- Closes the rear of a servo motor, holds the rear bearing and carries the encoder. Datum: joint face with the housing, z = 0, rearward positive.
- Housing: 60 mm square outline with grooved corners, bore 56.6 and 13 deep. M3 threads at (-16.5, 26.7) and at quarter turns from there.
- Bearing: 28 outside, 8 wide, from z 0. It must be held both ways: 92 N across, 135 N along.
- Inside, terminal screw heads at radius 21.3 reach z -1.5.
- Encoder carrier: seats at z 7 with a 34.15 bore; M2.5 screws at radius 22, at 90° and 255°.
- Encoder cover: rim 51.9 to 55.5 across, reaching 0.8 below z 7, sealed by a 1.5 mm cord; M2.5 screws at radius 23.3 on the diagonals. The screws reach 5.5 below z 7.
- IP54, about 110 °C at the bearing.
- 30,000 a year.

This piece ties the encoder to the bearing, so bearing seat, spigot and encoder pilot must run true to one another. I cast it in A380 and turn those faces.

The bearing sits between a shoulder at z 8 and a retaining ring in a groove just ahead of z 0, which locks it both ways. The spigot is 56.57 across, 0.03 under the bore. Its groove has a 55 root and takes a 1 mm O-ring squeezed by 20%.

The terminal screws need room, so the front is hollowed to a ring-shaped space and a 3.5 mm web. That is too thin for the M2.5 threads. Six bosses deepen it to 6.5 mm there, and the screws use 5.5.

A 34 mm boss, 2.5 high, centres the carrier. The cover's rim drops into a groove 2 deep, which leaves 1.2 mm for the 1.5 mm cord. The outside tapers by 1.5° to leave the die.

The model, in CadQuery:

```python
"""Rear shield."""

from math import cos, radians, sin, tan
import cadquery as cq

FRAME = 60
DIAGONALS = (45, 135, 225, 315)
HOUSING_L = 72
REAR_FLAT, REAR_GROOVE_R, REAR_EDGE_R, REAR_LEAN = 39, 5.5, 1.5, 3.5
CAST_DRAFT = 1.5
CORE_DRAFT = 3
INSIDE_R = 0.5
SPIGOT_D = 56.6
LEAD_IN = 0.4
SEAT_PLAY = 0.012
REAR_BEARING, REAR_BEARING_Z = (12, 28, 8, 17.1, 17.7), 72  # 6001, locked
REAR_BEARING_END = REAR_BEARING_Z + REAR_BEARING[2]
BORE_RING_D = 29.4
BORE_RING_GROOVE = 1.3
SHIELD_T = 7
SHIELD_SCREW = (-16.5, 26.7)
SPIGOT_L, SPIGOT_ID, SPIGOT_FIT, SHIELD_WEB = 3, 52, 0.03, 3.5
SPIGOT_ORING, SPIGOT_GROOVE_Z, SPIGOT_GROOVE_W = (55, 1), -2, 1.4
REAR_HUB_D, REAR_HUB_L, REAR_STOP_D, BOSS_D, BOSS_H = 33, 2.5, 23, 34, 2.5
RIM_GROOVE_ID = 51.6
RIM_GROOVE_OD = 55.8
RIM_GROOVE_DEPTH = 2
SHIELD_BOSS_D, SHIELD_BOSS_Z = 6, 0.5
CARRIER_SCREW_R = 22
EAR_ANGLES = (90, 255)  # out of line, so that the carrier fits one way only
COVER_SCREW_R = 23.3
SMALL_SCREW = 2.5


def polar(radius, angle):
    return radius * cos(radians(angle)), radius * sin(radians(angle))


def turned(point, angle):
    x, y = point
    return x * cos(radians(angle)) - y * sin(radians(angle)), x * sin(radians(angle)) + y * cos(radians(angle))


def lean(depth, angle):
    """How far a drafted wall moves over that depth."""
    return depth * tan(radians(angle))


def revolved(*corners):
    """Half a section, as (radius, z), revolved about z."""
    return cq.Workplane("XZ").polyline(corners).close().revolve(360, (0, 0, 0), (0, 1, 0))


def sharp_edges(room, above):
    """A room's sharp outer edges above that height, which are the inside corners of the piece round it."""
    faces, edges = room.Faces(), []
    for edge in room.Edges():
        middle = edge.positionAt(0.5)
        normals = [face.normalAt(middle) for face in faces if any(edge.isSame(e) for e in face.Edges())]
        if middle.z > above and len(normals) == 2 and normals[0].dot(normals[1]) < 0.95:
            if not room.isInside(middle + (normals[0] - normals[1]).normalized() * 0.02):
                edges.append(edge)
    return edges


SHIELD_SCREWS = [turned(SHIELD_SCREW, 90 * k) for k in range(4)]
COVER_SCREWS = [polar(COVER_SCREW_R, a) for a in DIAGONALS]
CARRIER_SCREWS = [polar(CARRIER_SCREW_R, a) for a in EAR_ANGLES]


def grooved_square(across, flat, groove_r, edge_r, wall_lean):
    """The body's outline: a square with a groove at each corner, which clears a mounting screw's head and key."""
    half, ridge = across / 2, flat / 2
    root = ridge + lean(half - ridge, wall_lean)
    corners = [turned(c, 90 * k) for k in range(4) for c in ((half, ridge), (root, root), (ridge, half))]
    return (
        cq.Sketch()
        .polygon(corners + corners[:1])
        .vertices("not (>X or <X or >Y or <Y)")
        .fillet(groove_r)
        .reset()
        .vertices(">X or <X or >Y or <Y")
        .fillet(edge_r)
        .reset()
    )


def shield_room():
    """The ring-shaped room in the shield's front, less its screw bosses."""
    depth = SHIELD_T - SHIELD_WEB + SPIGOT_L
    room = revolved(
        (REAR_HUB_D / 2, -SPIGOT_L - 1),
        (SPIGOT_ID / 2, -SPIGOT_L - 1),
        (SPIGOT_ID / 2 - lean(depth + 1, CORE_DRAFT), depth - SPIGOT_L),
        (REAR_HUB_D / 2 + lean(depth + 1, CORE_DRAFT), depth - SPIGOT_L),
    )
    room = room.faces(">Z").edges().fillet(1)
    for radius, angles in ((COVER_SCREW_R, DIAGONALS), (CARRIER_SCREW_R, EAR_ANGLES)):
        for angle in angles:
            boss = (
                cq.Workplane("XY", origin=(0, 0, SHIELD_BOSS_Z))
                .pushPoints([polar(radius + 2, angle)])
                .slot2D(4 + SHIELD_BOSS_D, SHIELD_BOSS_D, angle)
                .extrude(SHIELD_T, taper=-CORE_DRAFT - 1)
            )
            room = room.cut(boss)
    room = room.solids()
    return room.newObject(sharp_edges(room.val(), -SPIGOT_L)).fillet(INSIDE_R)


spigot, root, seat = (SPIGOT_D - SPIGOT_FIT) / 2, SPIGOT_ORING[0] / 2, (REAR_BEARING[1] + SEAT_PLAY) / 2
front, stop, top = REAR_BEARING_Z - HOUSING_L, REAR_BEARING_END - HOUSING_L, SHIELD_T + BOSS_H

shield = (
    cq.Workplane("XY")
    .placeSketch(grooved_square(FRAME, REAR_FLAT + 0.4, REAR_GROOVE_R, REAR_EDGE_R, REAR_LEAN))
    .extrude(SHIELD_T, taper=CAST_DRAFT)
)

# Spigot with its O-ring groove, bearing hub, and the encoder's pilot
shield = shield.union(revolved(
    (0, -REAR_HUB_L),
    (REAR_HUB_D / 2 + 1, -REAR_HUB_L),
    (REAR_HUB_D / 2 + 1, -SPIGOT_L),
    (spigot - LEAD_IN, -SPIGOT_L),
    (spigot, LEAD_IN - SPIGOT_L),
    (spigot, SPIGOT_GROOVE_Z),
    (root, SPIGOT_GROOVE_Z),
    (root, SPIGOT_GROOVE_Z + SPIGOT_GROOVE_W),
    (spigot, SPIGOT_GROOVE_Z + SPIGOT_GROOVE_W),
    (spigot, 0),
    (0, 0),
))
shield = shield.union(revolved(
    (0, SHIELD_T),
    (BOSS_D / 2, SHIELD_T),
    (BOSS_D / 2, top - LEAD_IN),
    (BOSS_D / 2 - LEAD_IN, top),
    (0, top),
))
shield = shield.cut(shield_room())

# Bearing seat with its ring groove, and the groove for the cover's rim
shield = shield.cut(revolved(
    (0, -REAR_HUB_L),
    (seat + LEAD_IN, -REAR_HUB_L),
    (seat, LEAD_IN - REAR_HUB_L),
    (seat, front - BORE_RING_GROOVE),
    (BORE_RING_D / 2, front - BORE_RING_GROOVE),
    (BORE_RING_D / 2, front),
    (seat, front),
    (seat, stop),
    (REAR_STOP_D / 2, stop),
    (REAR_STOP_D / 2, top),
    (0, top),
))
shield = shield.cut(
    cq.Workplane("XY", origin=(0, 0, SHIELD_T - RIM_GROOVE_DEPTH))
    .circle(RIM_GROOVE_OD / 2)
    .circle(RIM_GROOVE_ID / 2)
    .extrude(RIM_GROOVE_DEPTH)
)

shield = shield.cut(cq.Workplane("XY").pushPoints(SHIELD_SCREWS).circle(3.4 / 2).extrude(SHIELD_T))
shield = shield.cut(
    cq.Workplane("XY").pushPoints(COVER_SCREWS + CARRIER_SCREWS).circle(SMALL_SCREW / 2).extrude(SHIELD_T)
)

result = shield
```
